Customers bolt their tools to the lower end of a robot's wrist, and need a face there to ISO 9409-1-63-4-M6. With that face as datum, the wrist reducer's output lies 26 mm above it, with a 14 mm centring hole, six M6 threads on a 28 mm circle and a hole for a 5 mm pin 22 mm off centre; a lip seal for a 60 mm shaft sits from 17 to 25 mm, and the fixed cover around it ends at 16 mm. The piece carries 15 kg, 27.5 N·m of tilting and 96 N·m of twist among oil and scale, a 6 mm key must be able to set its zero against the cover, whose slot for it has its floor 42 mm off centre and corners of 2.5 mm radius, and the yearly number is 300.

The standard fixes the tool side: a 40 mm bore, here 8 mm deep, four M6 on 63 mm and a 6 mm dowel hole. The work lies in fitting reducer and seal behind it within 26 mm.

A 60 mm neck runs in the seal. Below it a 90 mm disc stops 1 mm short of the cover and screens the lip from scale. The M6 tool threads are blind within the disc's 15 mm, so nothing leaks through them.

Six M6 screws hold the reducer. They are sunk 14 mm, so that their heads end flush with the pilot bore's floor, where a tool's shorter pilot doesn't touch them. At about 16 kN each they grip 6 × 16 × 0.12 × 14 ≈ 160 N·m, against 96.

C45 keeps threads sound through many tool changes. The part is turned, drilled and zinc plated, all but the neck. There the lip, with scale about, would soon wear through the soft zinc, so the neck is induction hardened to 45 HRC or more, plunge ground and masked from the bath. A 6 mm slot in the rim takes the zeroing key.

CAD program (FreeCAD, mm):

```python
"""Tool flange."""

import math
import FreeCAD as App
import Part
from FreeCAD import Vector

FLANGE_DROP = 140
LEAD_IN = 0.5
PITCH = {3: 0.5, 4: 0.7, 5: 0.8, 6: 1, 8: 1.25, 10: 1.5, 12: 1.75, 16: 2}
TAP_DRILL = {3: 2.5, 4: 3.3, 5: 4.2, 6: 5, 8: 6.8, 10: 8.5, 12: 10.2, 16: 14}
CLEAR = {3: 3.4, 4: 4.5, 5: 5.5, 6: 6.6, 8: 9, 10: 11, 12: 13.5, 16: 18}
COUNTERBORE = {3: 6, 5: 9.5, 6: 11}
DRILL_POINT = 140
SLIP = 0.03


class ZERO:
    d = 6  # the width of the zeroing key


class J4_GEAR:
    out_pcd, out_count, out_screw = 28, 6, 6
    dowel, dowel_at = (5, 12), (0, 22)
    pilot = 14


FLANGE_SEAL = (60, 72, 8)


class J4_ZERO:
    r, corner = 42, 2.5


class TOOL_FLANGE:  # ISO 9409-1-63-4-M6
    d, step, step_t, disc = 90, 80, 8, 15
    bore, bore_l = 40, 8
    pcd, count, screw, thread = 63, 4, 6, 9
    dowel, sunk, pilot = 6, 14, 3


class BAR:
    dowel = 10


def polar(r, angle):
    return r * math.cos(math.radians(angle)), r * math.sin(math.radians(angle))


J4_OUTPUT_Z = -114
CENTRE = [(0, 0)]


def circle_of(pcd, count, start=0):
    return [polar(pcd / 2, start + 360 * k / count) for k in range(count)]


FLANGE_SCREWS, TOOL_SCREWS = circle_of(J4_GEAR.out_pcd, J4_GEAR.out_count), circle_of(TOOL_FLANGE.pcd, TOOL_FLANGE.count, 45)
TOOL_DOWEL = [(TOOL_FLANGE.pcd / 2, 0)]


def turned(profile, spots=CENTRE):
    """Revolves corners (diameter, z) about a vertical axis at each spot."""
    points = [Vector(d / 2, 0, z) for d, z in profile]
    face = Part.Face(Part.makePolygon(points + points[:1]))
    solid = face.revolve(Vector(0, 0, 0), Vector(0, 0, 1), 360)
    return [solid.translated(Vector(x, y, 0)) for x, y in spots]


def seat(d, depth):
    """A bore in the underside with a lead-in."""
    return turned([(0, 0), (d + 2 * LEAD_IN, 0), (d, LEAD_IN), (d, depth), (0, depth)])


def point_of(d):
    return d / 2 / math.tan(math.radians(DRILL_POINT / 2))


def drilled(spots, d, depth):
    return turned([(0, 0), (d, 0), (d, depth), (0, depth + point_of(d))], spots)


def tapped(spots, size, depth):
    """A thread at its major diameter, with three pitches of tap drill under it."""
    drill, floor = TAP_DRILL[size], depth + 3 * PITCH[size]
    return turned([(0, 0), (size, 0), (size, depth), (drill, depth), (drill, floor), (0, floor + point_of(drill))], spots)


def dowel_hole(top, gear):
    """Clocks a link on a reducer's output."""
    d, length = gear.dowel
    floor = top - length / 2 - 1
    return turned([(0, top), (d, top), (d, floor), (0, floor - point_of(d))], [gear.dowel_at])


FLANGE_T = J4_OUTPUT_Z + FLANGE_DROP


def zero_slot(high):
    """Takes the zeroing key of J4, which lies in flange and cover at once."""
    key = Part.makeBox(ZERO.d, 20, high, Vector(-ZERO.d / 2, J4_ZERO.r, 0))
    upright = [e for e in key.Edges if e.BoundBox.ZLength > high / 2]
    return [key.makeFillet(J4_ZERO.corner, upright)]


size, pilot, neck = TOOL_FLANGE, J4_GEAR.pilot - SLIP, FLANGE_SEAL[0]
flange = turned([(0, 0), (size.step - 1, 0), (size.step, 0.5), (size.step, size.step_t), (size.d, size.step_t), (size.d, size.disc), (neck, size.disc), (neck, FLANGE_T - 1), (neck - 2, FLANGE_T),
                 (pilot, FLANGE_T), (pilot, FLANGE_T + size.pilot - 0.5), (pilot - 1, FLANGE_T + size.pilot), (0, FLANGE_T + size.pilot)])[0]

clear, head = CLEAR[J4_GEAR.out_screw], COUNTERBORE[J4_GEAR.out_screw]
cuts = seat(size.bore, size.bore_l)
cuts += turned([(0, 0), (head, 0), (head, size.sunk), (clear, size.sunk), (clear, FLANGE_T + 1), (0, FLANGE_T + 1)], FLANGE_SCREWS)
cuts += tapped(TOOL_SCREWS, size.screw, size.thread)
cuts += drilled(TOOL_DOWEL, size.dowel, BAR.dowel + 1)
cuts += dowel_hole(FLANGE_T, J4_GEAR)
cuts += zero_slot(size.disc)
for tool in cuts:
    flange = flange.cut(tool)

result = flange.removeSplitter()
Part.show(result)
```
